Base of a robot's cabinet, 200 a year. It joins the column to the frame and carries the controller. Origin: the column's axis; x runs along the cabinet.
- Below: two square tubes of 60 along x, at y = ±100.
- Above: a square steel column of 150, closed at the top, passing on 505 N m when the robot brakes.
- Controller, 13 kg: four M6 screws at x = −330 ± 195, y = ±55.
- Earth bar: two M5 screws at x = −300 ± 33, y = −108.
- Cabinet skins: inner faces at y = ±138, x = −588 and x = 718. M5 screws enter level, 6 above the tubes, from the front (y = −138) at x = −550, −125, −45, 200 and 680, and from the back (y = 138) at x = −550, 65 and 680.
- Indoors, dry.

Frame and column are steel and have to be welded to this part, so it is S235 plate, laser cut, then drilled and tapped in a jig.

The skins' screws settle the thickness. They enter the plate's edge, and 12 mm leaves 3.5 on each side of an M5 thread, so no angles or nut strips are needed. The same thickness gives the M6 controller screws full threads without nuts underneath.

The column's sides stand 5 mm over the inner edges of the tubes. Its load therefore goes almost straight down, and the plate hardly bends. Sideways, the tubes take 505 / 0.2 = 2.5 kN each as a couple.

The plate measures 1,304 × 276. The long edges touch the skins they are screwed to, and each end keeps 1 mm free. A 50 mm hole under the column vents it.

The part in OpenSCAD (millimetres):

```openscad
// Floor plate.

$fn = 96;

PITCH = 0.8;  // M5
CABINET_X = [-590, 720];
CABINET_W = 280;
SHEET = 2;
FLOOR_T = 12;
INSIDE_Y = CABINET_W / 2 - SHEET;
DOOR_SCREWS_X = [-550, -125];
FRONT_SCREWS_X = [-45, 200, 680];
BACK_SCREWS_X = [-550, 65, 680];
CONTROLLER_X = -330;
CONTROLLER_SCREWS = [390, 110];
EARTH_BAR_AT = [-300, -108];
EARTH_SCREWS = 66;
eps = 0.1;

// A blind tapped hole that starts at the origin and runs down its z.
module tapped(thread, depth, pitch) {
    r = thread / 2;
    drill_r = (thread - pitch) / 2;
    drill_depth = ceil(depth + 2.5 * pitch);
    rotate_extrude()
        polygon([
            [0, eps],
            [r, eps],
            [r, -depth],
            [drill_r, -depth],
            [drill_r, -drill_depth],
            [0, -drill_depth - 0.6 * drill_r]
        ]);
}

module through_hole(d) {
    translate([0, 0, -eps])
        cylinder(d = d, h = FLOOR_T + 2 * eps);
}

module panel_screws(xs, side) {
    for (x = xs)
        translate([x, side * INSIDE_Y, FLOOR_T / 2])
            rotate([-90 * side, 0, 0])
                tapped(5, 10, PITCH);
}

module floor_holes() {
    panel_screws(DOOR_SCREWS_X, -1);
    panel_screws(FRONT_SCREWS_X, -1);
    panel_screws(BACK_SCREWS_X, 1);

    for (i = [-1, 1], j = [-1, 1])
        translate([CONTROLLER_X + i * CONTROLLER_SCREWS[0] / 2, j * CONTROLLER_SCREWS[1] / 2, 0])
            through_hole(6);

    for (i = [-1, 1])
        translate([EARTH_BAR_AT[0] + i * EARTH_SCREWS / 2, EARTH_BAR_AT[1], 0])
            through_hole(5);
}

module rounded_rectangle(size, r) {
    offset(r = r)
        square([size[0] - 2 * r, size[1] - 2 * r], center = true);
}

difference() {
    linear_extrude(height = FLOOR_T)
        difference() {
            translate([(CABINET_X[0] + CABINET_X[1]) / 2, 0])
                rounded_rectangle([CABINET_X[1] - CABINET_X[0] - 2 * SHEET - 2, 2 * INSIDE_Y], 3);
            circle(r = 25);  // vents the column
        }
    floor_holes();
}
```
